One fin of a drone's V-tail, right side, 60 a year. It carries its own servo and a moving rear surface. Datum: the boom's axis at the front rod. Spans run along the fin, which rises 35 degrees.

- Two 5 mm carbon rods, at 0 and 79 mm aft, from span 7 to 110.
- Boom outside, half width / height: 39/33 at 11 ahead, 31/27 at 89 aft.
- An M3 thread in the boom at the front rod, along the span, 12.5 mm below the fin's plane.
- Moving surface: span 35 to 280, on a 2 mm pin 103 aft, nose radius 3.8.
- Servo: 30 x 10 mm, 22 deep below its ears, screws 36 apart, output axis 51 aft, facing the boom. That axis is 7 from the case's rear end, with one screw 26 ahead of it and one 10 aft. A 14 mm horn stands up from it through the fin's upper side. Its lead comes from the boom at 15 aft.
- Total area outside the boom at least 0.033 m2; tip within span 400.
- Load 20 N, centred at span 170.

A thin hollow aerofoil with a servo seat, two long sleeves and a hinge is a natural piece for sintered PA12. The wall is 0.8 mm, and 2 mm between the boom and span 48, with a 2 mm rib at span 48 and thin ribs at 112 and 195.

The section is 10% thick and the tip lies at span 366. With its moving surface, the fin has about 0.037 m2 outside the boom.

The sleeves guide the rods to span 110, where the shell takes over. Outboard of that act 14 N at 102 mm, or 1.4 N m. Over a section modulus of about 820 mm3 that is 1.7 MPa. The root is trimmed 0.3 mm clear of the boom, and an ear takes the M3 screw that keeps the fin on the boom.

The servo drops into the root rib, with a side slot for its horn. The hinge pin runs in an ear at span 48, reamed to 2.05 mm, and in a bore at 280. Holes in the ribs let the powder out.

CAD program (build123d, mm):

```python
"""Fin R, lying flat: x is the span from the boom's axis, y runs aft from the drone's nose, with the front rod at 1181, and z is square to the fin, up.

POD is the drone's whole body, whose rear end is the boom.
"""

import math
from functools import cache
from build123d import *

POD = [  # station, half width, height, depth
    (0, 9, 12, 11), (6, 25, 22, 22), (15, 44, 32, 34), (30, 62, 43, 50), (50, 76, 52, 64), (75, 87, 60, 77),
    (110, 95, 67, 88), (150, 99, 72, 95), (200, 101, 75, 99), (280, 101, 78, 101), (360, 99, 81, 102),
    (450, 94, 82, 102), (550, 84, 78, 101), (620, 76, 72, 98), (700, 68, 63, 84), (800, 60, 54, 62),
    (900, 54, 47, 49), (1000, 48, 42, 41), (1170, 39, 33, 33), (1270, 31, 27, 27), (1345, 22, 21, 21)]
FULLNESS = {1: 2.3, -1: 3.0}  # of the back and of the belly
DRAFT = 3
BOND = 0.12
SHELL_BACK = 1330
WING = ([(60, 396, 678), (260, 401, 665), (410, 410, 654), (560, 423, 643), (690, 441, 635), (785, 459, 631),  # span, leading edge, trailing edge
         (865, 484, 628), (934, 519, 626), (975, 551, 624), (992, 572, 619), (1000, 586, 613)], 0.12, 0.07)
FLAP_GAP = 0.6
HINGE_PLAY = 0.05
LINK_L = 52
MINI_L = 30
MINI_W = 10
MINI_END = 7
MINI_HOLES = (-26, 10)
DIHEDRAL, FIN_WALL, FIN_SKIRT, FIN_TIP = 35, 0.8, 2, 366
FIN = ([(10, 1145, 1316), (110, 1167, 1319), (185, 1191, 1320), (260, 1226, 1322), (315, 1262, 1325), (347, 1290, 1327), (366, 1311, 1327)], 0.10, 0)
FIN_ROOT_RIB, FIN_RIBS, FIN_RODS, FIN_ROD_D, FIN_ROD_SPAN, FIN_LEAD_Y = 48, (112, 195), (1181, 1260), 5, (7, 110), 1196
RUDDER_OUT = 280
RUDDER_HINGE = (1284, 0)
RUDDER_NOSE = (3.8, 3.4)
RUDDER_ROD = 2
FIN_EAR_Z = -12.5
FIN_EAR_W = 10
FIN_EAR_SPAN = 42
OUT = (1, 0, 0)


def polar(radius, degrees):
    return radius * math.cos(math.radians(degrees)), radius * math.sin(math.radians(degrees))


def steps(first, last, count):
    return [first + (last - first) * k / count for k in range(count + 1)]


def solve(rising, low, high):
    """Where a rising function passes zero."""
    for _ in range(30):
        middle = (low + high) / 2
        low, high = (low, middle) if rising(middle) > 0 else (middle, high)
    return low


def row_at(rows, at):
    """The sizes at one place, on smooth curves through the rows that never overshoot them."""
    k = max(0, min(len(rows) - 2, sum(row[0] <= at for row in rows) - 1))
    step = rows[k + 1][0] - rows[k][0]
    t = (at - rows[k][0]) / step

    def slope(i, c):
        p, q = ((rows[j + 1][c] - rows[j][c]) / (rows[j + 1][0] - rows[j][0]) for j in (max(i - 1, 0), min(i, len(rows) - 2)))
        return 2 * p * q / (p + q) * step if p * q > 0 else 0

    return [(1 - t) ** 2 * ((1 + 2 * t) * rows[k][c] + t * slope(k, c)) + t * t * ((3 - 2 * t) * rows[k + 1][c] + (t - 1) * slope(k + 1, c))
            for c in range(1, len(rows[0]))]


def outline(*runs):
    """A closed wire: a spline through each run of points, and a straight line over each gap between runs."""
    runs, edges = [[Vector(p) for p in run] for run in runs], []
    for run, following in zip(runs, runs[1:] + runs[:1]):
        if len(run) > 1:
            edges.append(Edge.make_spline(run, parameters=list(range(len(run)))))
        if (run[-1] - following[0]).length > 1e-6:
            edges.append(Edge.make_line(run[-1], following[0]))
    return Wire(edges)


def block(x0, x1, y0, y1, z0, z1):
    return Solid.make_box(x1 - x0, y1 - y0, z1 - z0, Plane((x0, y0, z0)))


def rod(diameter, start, way, length):
    return Solid.make_cylinder(diameter / 2, length, Plane(start, z_dir=way))


def pod_point(y, side, angle, inset=0):
    """A point of the back (side 1) or belly (-1), so many degrees round from the seam at +x, inset under the skin."""
    def skin(y, angle):
        half, high, deep = row_at(POD, y)
        c, s = polar(1, min(max(angle, 0), 180))
        r = (abs(c) ** FULLNESS[side] + abs(s) ** FULLNESS[side]) ** (-1 / FULLNESS[side])
        z = (high if side > 0 else deep) * r * s
        return Vector((half - z * math.tan(math.radians(DRAFT))) * r * c, y, side * z)

    along = skin(y, angle + 0.5) - skin(y, angle - 0.5)
    normal = Vector(along.Z, 0, -along.X).normalized() * side
    flare = (skin(y + 0.5, angle) - skin(y - 0.5, angle)).dot(normal)
    point = skin(y, angle) - normal * inset * math.hypot(1, flare)
    return point if 0 < angle < 180 else Vector(point.X, y, 0)


def pod_curve(y, side, inset, rim=0):
    points = [pod_point(y, side, angle, inset) for angle in steps(0, 180, 20)]
    return [p if p.Z else p + Vector(0, 0, side * rim) for p in points]


def pod_ring(y, inset):
    return outline(pod_curve(y, 1, inset), pod_curve(y, -1, inset)[::-1])


def stations(front, back):
    """Places for sections, closer together toward the nose."""
    first, last = math.sqrt(front + 14), math.sqrt(back + 14)
    return [root * root - 14 for root in steps(first, last, max(6, round(2.2 * (last - first))))]


@cache
def pod(inset, front, back):
    return Solid.make_loft([pod_ring(y, inset) for y in stations(front, back)])


def half_thickness(u):
    """NACA four-digit section, one chord thick."""
    return 5 * (0.2969 * u ** 0.5 - 0.126 * u - 0.3516 * u ** 2 + 0.2843 * u ** 3 - 0.1036 * u ** 4)


def foil_point(surface, x, u, side, inset=0):
    """A point of the wing or fin, at the share u of its chord, inset under the upper (1) or lower (-1) skin."""
    rows, thick, camber = surface
    lead, trail = row_at(rows, x)
    nose = lead + inset * math.hypot(1, lead - row_at(rows, x - 1)[0])
    z = (trail - lead) * (camber * u * (1 - u) + side * thick * half_thickness(u))
    return Vector(x, nose + (trail - nose) * u, z - side * inset * math.tanh(4 * u ** 0.5))


def foil_curve(surface, x, side, inset=0, end=1):
    return [foil_point(surface, x, end * v * v, side, inset) for v in steps(0, 1, 14)]


def foil_pair(surface, x, inset, back=math.inf):
    """Upper and lower curve of a closed section, which ends at back or where it has thinned to a millimetre."""
    def over(u):
        top = foil_point(surface, x, u, 1, inset)
        return max(1 - top.Z + foil_point(surface, x, u, -1, inset).Z, top.Y - back)

    end = solve(over, 0.3, 1)
    return foil_curve(surface, x, 1, inset, end), foil_curve(surface, x, -1, inset, end)[::-1]


@cache
def foil(name, inset, first, last, back=math.inf):
    """A length of the wing or fin as one solid."""
    surface = {"wing": WING, "fin": FIN}[name]
    return Solid.make_loft([outline(*foil_pair(surface, x, inset, back)) for x in steps(first, last, max(3, round((last - first) / 15)))])


FIN_FRAME = Rot(0, -DIHEDRAL, 0)
RUDDER_SERVO_Y = RUDDER_HINGE[0] - LINK_L
RUDDER_EAR = (FIN_ROOT_RIB, FIN_ROOT_RIB + 3)


@cache
def make_fin_r():
    hinge, root, y = RUDDER_HINGE[0], FIN_ROOT_RIB, RUDDER_SERVO_Y
    cut = hinge - RUDDER_NOSE[0] - 0.5
    with BuildPart() as room:
        add(foil("fin", FIN_WALL, root + 1, RUDDER_OUT - 2, cut - 1.2))
        add([block(x, x + t, 1100, 1400, -20, 20) for x, t in ((root, 2), *((x, 1) for x in FIN_RIBS))], mode=Mode.SUBTRACT)
        add([rod(FIN_ROD_D + 2.4, (root, at, 0), OUT, FIN_RIBS[0] - root) for at in FIN_RODS], mode=Mode.SUBTRACT)
        add([rod(5.5, (root, y + dy, 0), OUT, 8) for dy in MINI_HOLES], mode=Mode.SUBTRACT)
    with BuildPart() as ear:
        with BuildSketch(Plane.YZ.offset(FIN_EAR_SPAN)):
            with Locations((FIN_RODS[0], FIN_EAR_Z)):
                Circle(FIN_EAR_W / 2)
                Rectangle(FIN_EAR_W, 6, align=(Align.CENTER, Align.MIN))
                Circle(1.7, mode=Mode.SUBTRACT)
        extrude(amount=-12)
        add(FIN_FRAME.inverse() * pod(-0.03, 1160, 1200), mode=Mode.SUBTRACT)
    with BuildPart() as fin:
        add(foil("fin", 0, 14, FIN_TIP))
        add([room.part, foil("fin", FIN_SKIRT, 12, root, cut - 1.2)], mode=Mode.SUBTRACT)
        add(foil("fin", FIN_WALL, RUDDER_OUT + 22, FIN_TIP - 20), mode=Mode.SUBTRACT)
        add(FIN_FRAME.inverse() * pod(-0.3, 1120, SHELL_BACK + 4), mode=Mode.SUBTRACT)
        add(ear.part)
        add(block(0, RUDDER_OUT + FLAP_GAP, cut, 1400, -20, 20), mode=Mode.SUBTRACT)
        with BuildSketch(Plane.YZ.offset(RUDDER_EAR[0])):
            with Locations((hinge - 2.5, 0)):
                SlotCenterToCenter(5, 5.6)
        extrude(amount=RUDDER_EAR[1] - RUDDER_EAR[0])
        add(block(0, root + 3, y + MINI_END - MINI_L - 0.2, y + MINI_END + 0.2, -MINI_W / 2 - 0.15, MINI_W / 2 + 0.15), mode=Mode.SUBTRACT)
        add(block(0, root - 4, y - 11, y + 11, 3, 20), mode=Mode.SUBTRACT)  # slot for the servo's horn
        add([rod(1.7, (root - 1, y + dy, 0), OUT, 8) for dy in MINI_HOLES], mode=Mode.SUBTRACT)
        add([rod(FIN_ROD_D + BOND, (0, at, 0), OUT, FIN_ROD_SPAN[1]) for at in FIN_RODS], mode=Mode.SUBTRACT)
        add([rod(9, (root - 1, FIN_LEAD_Y, 0), OUT, 4), rod(RUDDER_ROD + HINGE_PLAY, (root - 1, hinge, 0), OUT, 5), rod(RUDDER_ROD + 0.15, (RUDDER_OUT, hinge, 0), OUT, 10)], mode=Mode.SUBTRACT)
        add([rod(d, (x - 1, at, 0), OUT, 3) for x in FIN_RIBS for d, at in ((6, 1238), (4.4, 1269))], mode=Mode.SUBTRACT)  # ways out for the powder
        add(rod(4, (RUDDER_OUT - 6, hinge - 11, 0), (1, 0.1, 0), 30), mode=Mode.SUBTRACT)
    return fin.part


result = make_fin_r()
```
